- Insulates and shapes the coil ends at one end of a servo motor's stator; the same piece serves both ends. 40,000 a year.
- Datum: end of the iron, z = 0, outward; stator axis.
- Iron: twelve teeth 7 wide at 15° + 30°k, slots between them from 27.8 to 35.7 along the teeth. Round hole Ø1.6 at R37.6, 45°; radial slot 1.6 x 2.2 at 225°.
- Slot liners stand 3 out of the iron; the slot closures, papers pushed in after winding, stand 7.8 out.
- Coils: wound in place under tension, R28.4 to R35.1, ends 4.5 high.
- Inside: a bearing hub up to R26.4. Outside: a casting at R40. Ahead: ribs at z 11.5.
- Two connector feet sit on top, each with two pegs Ø1.5 x 2, at R37.6, 15°/45° and 195°/225°.
- 600 V DC link, winding at 155 °C, dipped in resin and baked.

Hot copper pulled tight over thin plastic calls for PPS with 40 % glass. It is moulded in a two-plate mould that parts on the flat back.

Pads 3.3 mm thick cover the teeth, just higher than the liners that stand out of the slots. With 4.5 mm of coil on top, the winding reaches 7.8 mm. An outer wall 8.3 mm high and twelve inner flanges 9.3 mm high hold it on both sides.

Each turn is pulled over the pads' long edges down into the slot, and a sharp edge there can cut the wire's enamel. So these edges are rounded to 0.5 mm, all the way from flange to wall. The rounding begins at z 2.8, 0.2 mm below the liners' ends; at the height of those ends it has drawn back by only 0.04 mm, so the pad still backs the paper.

The flanges are only 1.1 mm thick and start at R26.7, because the bearing hub reaches R26.4. They are 11.6 mm wide, so that they back the coil well beyond the 7 mm tooth.

Two 1.5 mm pegs on the back find the hole and the slot in the iron. Four 1.6 mm holes in the wall's top, 2.5 mm deep, take the connectors' pegs. The wall and the flanges have 0.7° of draft.

The model, in CadQuery:

```python
"""End insulator. Pads over the teeth, between an outer wall and twelve flanges that keep the coil ends off the rotor."""

import math
import cadquery as cq

TEETH = 12
TOOTH_ANGLE = 180 / TEETH
BORE_D, TOOTH_W, SHOE_AT, YOKE_AT, SLOT_MOUTH, SLOT_R = 52, 7, 27.8, 35.7, 2.5, 0.5
INSULATOR_D, INSULATOR_T, INSULATOR_H, INSULATOR_IN, INSULATOR_DRAFT = 79, 3.3, 8.3, 26.7, 0.7
INSULATOR_FLANGE_W, INSULATOR_FLANGE_H = 11.6, 9.3  # round the flanges, the front coil ends are 3 from the bearing's hub
PAD_EDGE_R = 0.5  # on the pads' long edges, over which every turn is pulled down into the slot
PEG_R, PEG_D, PEG_LEN, PEG_PLAY = 37.6, 1.5, 2, 0.1  # pegs place the insulators on the stack, and the headers on the rear one
HEADER_ANGLE = 30


def polar(r, angle):
    return r * math.cos(math.radians(angle)), r * math.sin(math.radians(angle))


def circle_of(r, count, start=0):
    return [polar(r, start + k * 360 / count) for k in range(count)]


PEG_ANGLES = (45, 135)  # of the round holes for the rear and the front insulator; each has its slot opposite
HEADER_PEG_PLACES = [p for side in (-1, 1) for p in circle_of(PEG_R, 2, HEADER_ANGLE + side * TOOTH_ANGLE)]


def by_tooth(u, v):
    """A point of the slot on +X, given along and across the tooth below it."""
    c, s = polar(1, TOOTH_ANGLE)
    return u * c + v * s, v * c - u * s


def by_wall(u, half):
    """The point of that slot which lies u along the tooth, and half below the slot's middle."""
    c, s = polar(1, TOOTH_ANGLE)
    return (u - half * s) / c, -half


def both_sides(low):
    """An outline up to a point on the slot's middle, and its mirror image back."""
    return [*low, *[(x, -y) for x, y in low[-2::-1]]]


def slot_wall(start):
    """The wall of the slot on +X, from one side of its mouth round to the other."""
    half, tooth = SLOT_MOUTH / 2, TOOTH_W / 2
    return both_sides([(start, -half), by_wall(SHOE_AT, half), by_tooth(SHOE_AT, tooth), by_tooth(YOKE_AT, tooth), by_wall(YOKE_AT, 0)])


def over_corners(flat_r):
    """The diameter over the corners of a polygon with a flat at every tooth."""
    return 2 * flat_r / math.cos(math.radians(TOOTH_ANGLE))


def around(body, start=0):
    """One copy of the body for every tooth."""
    return cq.Workplane().polarArray(0, start, 360, TEETH).eachpoint(lambda loc: body.val().moved(loc))


lean = (INSULATOR_H - INSULATOR_T) * math.tan(math.radians(INSULATOR_DRAFT))
outside = cq.Workplane().circle(INSULATOR_D / 2).extrude(INSULATOR_H, taper=INSULATOR_DRAFT)
yoke = (
    cq.Workplane(cq.Plane((0, 0, INSULATOR_H), (1, 0, 0), (0, 0, -1)))
    .polygon(TEETH, over_corners(YOKE_AT + lean - 1))
    .offset2D(1)
    .extrude(INSULATOR_H - INSULATOR_T, taper=INSULATOR_DRAFT)
)
bore = cq.Workplane().polygon(TEETH, over_corners(INSULATOR_IN)).extrude(INSULATOR_T)
slot = cq.Workplane().polyline(slot_wall(BORE_D / 2 - 2)).close().extrude(INSULATOR_T).edges("|Z").fillet(SLOT_R)
flange = (
    cq.Workplane(origin=((INSULATOR_IN + SHOE_AT) / 2, 0, INSULATOR_T))
    .rect(SHOE_AT - INSULATOR_IN - 2 * 0.4, INSULATOR_FLANGE_W - 2 * 0.4)
    .offset2D(0.4)
    .extrude(INSULATOR_FLANGE_H - INSULATOR_T, taper=INSULATOR_DRAFT)
)

# the room over a pad and past its rounded long edges
pad = (
    cq.Workplane("YZ", origin=(SHOE_AT, 0, 0))
    .rect(TOOTH_W, 2 * INSULATOR_T)
    .extrude(YOKE_AT - SHOE_AT)
    .edges("|X")
    .fillet(PAD_EDGE_R)
)
over_pad = (
    cq.Workplane("YZ", origin=(SHOE_AT, 0, INSULATOR_T))
    .rect(TOOTH_W + 4 * PAD_EDGE_R, 2 * PAD_EDGE_R)
    .extrude(YOKE_AT - SHOE_AT)
    .cut(pad)
)

# below z = 0, with a lead-in
pegs = (
    cq.Workplane()
    .pushPoints(circle_of(PEG_R, 2, PEG_ANGLES[0]))
    .circle(PEG_D / 2)
    .extrude(-PEG_LEN)
    .faces("<Z")
    .chamfer(0.3)
)
header_holes = (
    cq.Workplane(origin=(0, 0, INSULATOR_H - PEG_LEN - 0.5))
    .pushPoints(HEADER_PEG_PLACES)
    .circle((PEG_D + PEG_PLAY) / 2)
    .extrude(PEG_LEN + 0.5)
)

insulator = (
    outside.cut(yoke)
    .cut(bore)
    .cut(around(slot))
    .cut(around(over_pad, TOOTH_ANGLE))
    .union(around(flange, TOOTH_ANGLE))
    .union(pegs)
    .cut(header_holes)
)

result = insulator
```
